This rib holds the shape of a drone's wing 560 mm from the centre line, between ribs 105 mm inboard and 120 mm outboard.

Datum: the leading edge, on the parting plane. Distances run aft.
- Inside of the skins, above/below: 13.5/7.8 mm at 22; 16.7/10.6 at 61; 12.9/9.9 at 110; 8.7/8.1 at 140.
- A joining strip fills the nose to 6 mm.
- Spar at 61: a 1.5 mm web swept 21.7 degrees, with caps 6 x 1 mm at both skins. The web is slotted from below up to 2 mm under the parting.
- Rear web at 140: 1.5 mm, swept 17 degrees, slotted from below up to the parting.
- Stringers 2 x 4 mm, on edge against both skins, at 39, 90 and 115.
- Behind the rear web an elevon's lip sweeps everything above a line from the parting down to the lower skin at 153.
- Load: 9 N of lift, safety factor included.
- 20 a year.

Nine newtons is little, so the rib is there for shape and for gluing. I laser-cut it from 1.5 mm birch plywood: one flat outline holds the wing's section and every slot, and the pieces locate each other without a jig.

The spar's web enters from above, in a slot that stops 2 mm under the parting and meets the web's own slot. The slots are wider than the members, because a swept web crosses the rib's thickness at an angle: 2.3 mm for the spar's 1.5 mm web. Shallow notches take the caps, and six more take the stringers.

Two round-ended holes lighten it, one ahead of the spar and one behind. They keep about 7 mm of wood to the skins, so nearly 3 mm remains under a 4 mm stringer notch.

The full depth ends at the rear web. Behind it only a low, sloping foot runs on to 153 mm, which supports the lower skin near the hinge and leaves the elevon's lip its room.

CAD program (CadQuery, mm):

```python
"""Outer rib. X runs aft from the drone's nose, so the wing's leading edge lies at X = 415.3 here, 6 mm ahead of the rib itself; Y runs up from the parting plane, and Z = 0 is the middle of the thickness.

In the functions x is the distance from the centre line, y runs aft and z up.
"""

import math
import cadquery as cq

UP, DOWN = 1, -1
BOND = 0.1  # glue line
ROOT_X, SEAM_X = 240, 750
ROOT_ROW = (266, 564, 26, 15, 0.28, 0.31)
SEAM_ROW = (504, 676, 13, 9, 0.28, 0.31)  # less camber than the root: aerodynamic washout
FOIL_CROWN = 0.26
FOIL_TAPER = 0.55
REFLEX = 0.07  # slope by which the mean line turns up at the tail; with it the wing trims at 18 m/s with its elevons in line
EDGE_HALF = 0.4  # half of the trailing edge's thickness
SKIN = 0.75
COVER_T = SKIN + BOND  # from the outside of the skin to the rib's edge
LAP_W = 12
LAP_T = 1
PLY = 1.5
SPAR_CHORD, REAR_WEB_CHORD = 0.28, 0.64
CAP_W = 6
CAP_T = 1
MID_RIB_X, OUTER_RIB_X = 295, 560
RIB_MARGIN, LAP_Z = 7, -2  # wood round a lightening hole; height at which rib and web lap
RIB_HOLES = [(430, 466), (486, 540)]  # lightening holes, from y to y
STRINGER_W, STRINGER_H = 2, 4
NOSE_LINE, MID_LINES = 0.18, (0.41, 0.525)
HINGE_CHORD = 0.72


def panel_row(x):
    return [a + (b - a) * (x - ROOT_X) / (SEAM_X - ROOT_X) for a, b in zip(ROOT_ROW, SEAM_ROW)]


def foil(t, high, crown):
    """Height of one side of a section at t, the root of the chord fraction: high at the crown, EDGE_HALF at the tail."""
    shift = crown * (1 - FOIL_CROWN) / (FOIL_CROWN * (1 - crown))
    shape = lambda r: r * (1 - r * r) * (1 - FOIL_TAPER * r * r)
    return (high - EDGE_HALF * crown ** 5) * shape(t / math.sqrt(t * t + shift * (1 - t * t))) / shape(math.sqrt(FOIL_CROWN)) + EDGE_HALF * t ** 10


def reflex(t, chord):
    """How far the mean line dips ahead of the tail."""
    return REFLEX * chord * t ** 6 * (1 - t * t)


def spot(x, t, side):
    nose, tail, top, belly, top_crown, belly_crown = panel_row(x)
    high, crown = (top, top_crown) if side == UP else (belly, belly_crown)
    return cq.Vector(x, nose + (tail - nose) * t * t, side * foil(t, high, crown) - reflex(t, tail - nose))


def outward(x, t, side):
    along = spot(x, t + 1e-4, side) - spot(x, t - 1e-4, side)
    across = spot(x + 0.01, t, side) - spot(x - 0.01, t, side)
    return across.cross(along).normalized() * side


def under(x, t, side, wall):
    """The point of the section at x that lies a wall's thickness under the skin."""
    n = outward(x, t, side)
    return spot(x, t, side) - cq.Vector(0, n.y, n.z) * (wall / (n.y ** 2 + n.z ** 2))


def skin_z(x, y, side, wall):
    nose, tail = panel_row(x)[:2]
    t = math.sqrt(max(y - nose, 0) / (tail - nose))
    for _ in range(6):
        t = math.sqrt(max(t * t + (y - under(x, t, side, wall).y) / (tail - nose), 0))
    return under(x, t, side, wall).z


def chord_y(x, fraction):
    """y of a straight line along the panel, at a fraction of its chord."""
    nose, tail = panel_row(x)[:2]
    return nose + (tail - nose) * fraction


def sweep(fraction):
    return math.atan(chord_y(1, fraction) - chord_y(0, fraction))


def line_z(x, fraction, side, wall):
    """Height under the skin along such a line."""
    a, b = (skin_z(at, chord_y(at, fraction), side, wall) for at in (MID_RIB_X, SEAM_X))
    return a + (b - a) * (x - MID_RIB_X) / (SEAM_X - MID_RIB_X)


def spar_z(x, side, depth=0.0):
    return line_z(x, SPAR_CHORD, side, SKIN + BOND + depth)


def stringer_z(x, fraction, side, depth):
    return line_z(x, fraction, side, COVER_T + BOND) - side * depth


def lap_end(x):
    """The aftmost y of the lap's inner face."""
    def flank(side):
        t = 0.1
        for _ in range(12):
            t *= math.sqrt(LAP_W / 2 / (spot(x, t, side) - spot(x, 0, side)).Length)
        return [under(x, t * k / 4, side, COVER_T) for k in range(5)]
    return max(p.y for p in flank(DOWN)[1:] + flank(UP)) - LAP_T / outward(x, 0, UP).y


def rib_z(x, y, side):
    return side * min(side * skin_z(face, y, side, COVER_T) for face in (x - PLY / 2, x + PLY / 2))


def slot_width(width, angle):
    """The slot that a rib and a swept member leave for each other."""
    return width / math.cos(angle) + PLY * math.tan(angle) + BOND


def notch(y, z0, z1, width):
    """A cutter from z0 to z1, centred on y."""
    return cq.Workplane("XY").moveTo(y, (z0 + z1) / 2).rect(width, abs(z1 - z0)).extrude(PLY, both=True)


def lightening_hole(x, y0, y1):
    """A cutter for a round-ended hole from y0 to y1 that follows the rib's depth."""
    ends = []
    for y, way in ((y0, 1), (y1, -1)):
        radius = 2
        for _ in range(4):
            top, bottom = (rib_z(x, y + way * radius, side) for side in (UP, DOWN))
            radius = min((top - bottom) / 2 - RIB_MARGIN, (y1 - y0) / 2 - 2)
        ends.append(((y + way * radius, (top + bottom) / 2), radius))
    (a, ra), (b, rb) = ends
    heading = math.atan2(b[1] - a[1], b[0] - a[0])
    lean = math.acos((ra - rb) / math.dist(a, b))
    on = lambda centre, radius, angle: (centre[0] + radius * math.cos(heading + angle), centre[1] + radius * math.sin(heading + angle))
    return (
        cq.Workplane("XY")
        .moveTo(*on(a, ra, lean))
        .threePointArc(on(a, ra, math.pi), on(a, ra, -lean))
        .lineTo(*on(b, rb, -lean))
        .threePointArc(on(b, rb, 0), on(b, rb, lean))
        .close()
        .extrude(PLY, both=True)
    )


x = OUTER_RIB_X

nose = lap_end(x + PLY / 2) + BOND / 2
spar, web, hinge = (chord_y(x, f) for f in (SPAR_CHORD, REAR_WEB_CHORD, HINGE_CHORD))
web_slot = slot_width(PLY, sweep(REAR_WEB_CHORD))
ends = {UP: web - web_slot / 2, DOWN: hinge - 5}


def edge(side):
    """Points of the rib's edge, from the nose aft."""
    ys = [nose + (ends[side] - nose) * (k / 16 + 2 * (k / 16) ** 2) / 3 for k in range(17)]
    return [(y, rib_z(x, y, side)) for y in ys]


lower, upper = edge(DOWN), edge(UP)[::-1]
plate = (
    cq.Workplane("XY")
    .spline(lower, parameters=list(range(17)))
    .lineTo(hinge - 5, lower[-1][1] + 1)
    .lineTo(web + web_slot / 2, 0)
    .lineTo(ends[UP], 0)
    .lineTo(*upper[0])
    .spline(upper, parameters=list(range(17)))
    .close()
    .extrude(PLY / 2, both=True)
)

spar_sweep = sweep(SPAR_CHORD)
for side in (UP, DOWN):  # notches for the caps
    plate = plate.cut(notch(spar, spar_z(x + PLY, side, CAP_T), side * 60, slot_width(CAP_W, spar_sweep)))
plate = plate.cut(notch(spar, LAP_Z, spar_z(x, UP), slot_width(PLY, spar_sweep)))

for line in (NOSE_LINE, *MID_LINES):
    for side in (UP, DOWN):
        inner = stringer_z(x, line, side, STRINGER_H + BOND / 2)
        plate = plate.cut(notch(chord_y(x, line), inner, inner + side * 2 * STRINGER_H, slot_width(STRINGER_W, sweep(line))))

for hole in RIB_HOLES:
    plate = plate.cut(lightening_hole(x, *hole))

result = plate
```
